The dead end of a hoist's load chain is held in the housing by an anchor. Heights are from the axis of the pin on which the anchor hangs.

- Hanging pin: 16 mm in diameter, held by the housing on both sides.
- Chain pin: 9.5 mm, parallel to it and 24.75 mm lower. It passes through the chain's first link, and the housing keeps it from sliding out.
- Chain: 8 × 24 mm, links 26.4 mm wide. The first link lies square to the pins and its top is 12 mm below the axis. The second is turned by 90°, and its top is 36 mm below.
- The housing's pocket is open downward and closed 20 mm above the axis. At its narrow upper end it measures 40.4 mm along the pins and 41.8 mm across.
- The chain pulls with 9.8 kN at the rated load. The anchor must stand five times that, 49 kN.
- Dust and splashes are normal.
- One in each hoist, 3,000 a year.

Both pins, the chain and the pocket suit a plain block, so the anchor is sawn from bright-drawn 40 mm square bar, 58 mm long. Hot-rolled bar can be 0.8 mm over size, and the pocket leaves only 0.4 mm. Two slots are milled from below, and the pin holes are drilled, the upper one reamed. No forging die has to be paid for.

The first slot is 28.4 × 10 mm and 29 mm deep. It takes the first link with 1 mm to spare all round. The second crosses it, only 5 mm deep, and makes room for the top of the next link. The chain's end is thus held upright and cannot twist.

Beside the first slot stand two cheeks, each 15 mm thick, that carry the chain pin close to the link. At five times the load the pin presses on them with 49,000 / (9.5 × 30) = 172 MPa. Quenched and tempered 42CrMo4 bears that with a good reserve. At the hanging pin the section is (40 − 16) × 40 = 960 mm², or 51 MPa. Below the chain pin's hole the cheeks go on for 10.4 mm, or 5.4 mm where the second slot crosses them.

The model, in CadQuery:

```python
"""Chain anchor.

Y is up and Z runs along the pins. The origin is on the axis of the hoist's load wheel,
so the hanging pin is at X = 117, Y = -26. ANCHOR_SCREW is the place of the chain pin.
"""

from math import radians, tan
import cadquery as cq

PIN_D = 16
ANCHOR_PIN = (117, -26)
WIRE = 8
PITCH = 24
LINK_W = 26.4
GUIDE_T = 20
DEAD_LINK = -58  # middle of the chain's first link
CHAIN_PIN_D = 9.5
ANCHOR_SCREW = (ANCHOR_PIN[0], DEAD_LINK + (PITCH - CHAIN_PIN_D) / 2)
LEAD_IN = 0.5

ANCHOR_HALF, ANCHOR_FOOT, ANCHOR_TOP = 20, DEAD_LINK - 8, ANCHOR_PIN[1] + 18
ANCHOR_SLOTS = [(0, DEAD_LINK + 21), (90, DEAD_LINK - 3)]  # turn and floor, for the first and the second link

part = (
    cq.Workplane("XZ", origin=(ANCHOR_PIN[0], ANCHOR_TOP, 0))
    .rect(2 * ANCHOR_HALF, 2 * GUIDE_T)
    .extrude(ANCHOR_TOP - ANCHOR_FOOT)
    .edges("|Y")
    .fillet(1.5)
)

for turn, floor in ANCHOR_SLOTS:
    part = part.cut(
        cq.Workplane("XZ", origin=(ANCHOR_PIN[0], floor, 0))
        .slot2D(LINK_W + 2, WIRE + 2, turn)
        .extrude(floor - ANCHOR_FOOT)
    )

# load pin: reamed through, with a 30 degree lead-in
r = PIN_D / 2
load_pin = (
    cq.Workplane("XZ", origin=(*ANCHOR_PIN, 0))
    .polyline([
        (0, -GUIDE_T),
        (r + LEAD_IN, -GUIDE_T),
        (r, -GUIDE_T + LEAD_IN * tan(radians(60))),
        (r, GUIDE_T),
        (0, GUIDE_T),
    ])
    .close()
    .revolve(360, (0, 0), (0, 1))
)

# chain pin: drilled through
chain_pin = (
    cq.Workplane("XY", origin=(*ANCHOR_SCREW, -GUIDE_T))
    .circle((CHAIN_PIN_D + 0.2) / 2)
    .extrude(2 * GUIDE_T)
)

result = part.cut(load_pin).cut(chain_pin)
```
